Water and grit must be kept off the axle nut and bearing of a robot's wheel, yet a mechanic must be able to reach the nut again. The hub's outer face, 60 mm across, is the datum. Its bore is 47 mm and runs 16 mm deep, to the bearing in front hubs and to a shoulder in rear ones. The axle's 12 mm threaded end stands 4 mm proud of the face, and its nut measures 21 mm over the corners. Nothing may stand more than 20 mm beyond the face. There is no working load, but the closure has to stay put through bumps and washing. Each robot has four wheels, so 800 are needed a year.

I close the hub with a turned aluminium cup that is pressed in, so there are no screws to loosen. Its seat is 47.08 mm in diameter for the 47 mm bore, 8 mm long and knurled. It stops 8 mm short of the bearing or shoulder. The knurl grips but does not seal: on its own it would let water creep in along its grooves, as the head meets the hub metal to metal. So each cap gets a bead of soft silicone sealant all round the seat, close under the head, before it is pressed in. Pressing drives the bead into the ends of the grooves, and what is left over comes out under the head and is wiped away. The silicone is a neutral-curing one, because the acid given off by the common kind would be shut in with the nut and bearing. It stays soft enough for the cap to be levered off; the mechanic then cleans off the old sealant and lays a fresh bead.

Outside, a 52 mm head rests on the hub's face and sets the depth. The cup is hollow to 40 mm diameter and 9 mm beyond the face, which leaves 5 mm over the end of the axle and plenty round the nut. The head is 12 mm high with a 5 mm rounded edge, and a raised button of 22 mm brings it to 14, inside the 20 allowed.

A press fit needs a way out. A groove 3 mm wide and 3 deep runs round the head, 1.5 mm from the hub, and takes a lever or a puller. The visible surface is powder-coated.

The model, in FreeCAD:

```python
"""Hub cap."""

import FreeCAD as App
import Part
from FreeCAD import Vector
from math import sqrt

HUB_D = 60
WHEEL_BEARING = (20, 47, 14)

CAP_SEAT = WHEEL_BEARING[1] + 0.08  # knurled; pressed in with a bead of silicone sealant close under the head
CAP_BUTTON = (22, 2)  # the raised middle of its face
PRY_GROOVE = (46, 1.5, 4.5)  # for a lever or a puller

seat, (groove, low, high), (button, boss) = CAP_SEAT / 2, PRY_GROOVE, CAP_BUTTON
chamfer, rounding = 0.8, 5

# Half the section (r, z) of the cap, from the rounded rim around to the face
points = [
    (26, 12 - rounding),
    (26, 0),
    (seat, 0),
    (seat, -8 + chamfer),
    (seat - chamfer, -8),
    (20, -8),
    (20, 9),
    (0, 9),
    (0, 12 + boss),
    (button / 2 - chamfer, 12 + boss),
    (button / 2, 12 + boss - chamfer),
    (button / 2, 12),
    (26 - rounding, 12),
]
lines = Part.makePolygon([Vector(r, 0, z) for r, z in points])
middle = Vector(26 - rounding + rounding / sqrt(2), 0, 12 - rounding + rounding / sqrt(2))
rim = Part.Arc(Vector(26 - rounding, 0, 12), middle, Vector(26, 0, 12 - rounding)).toShape()
section = Part.Face(Part.Wire(lines.Edges + [rim]))
cap = section.revolve(Vector(0, 0, 0), Vector(0, 0, 1), 360)

ring = Part.makeCylinder(HUB_D / 2, high - low, Vector(0, 0, low))
ring = ring.cut(Part.makeCylinder(groove / 2, high - low, Vector(0, 0, low)))
cap = cap.cut(ring)

result = cap
Part.show(result)
```
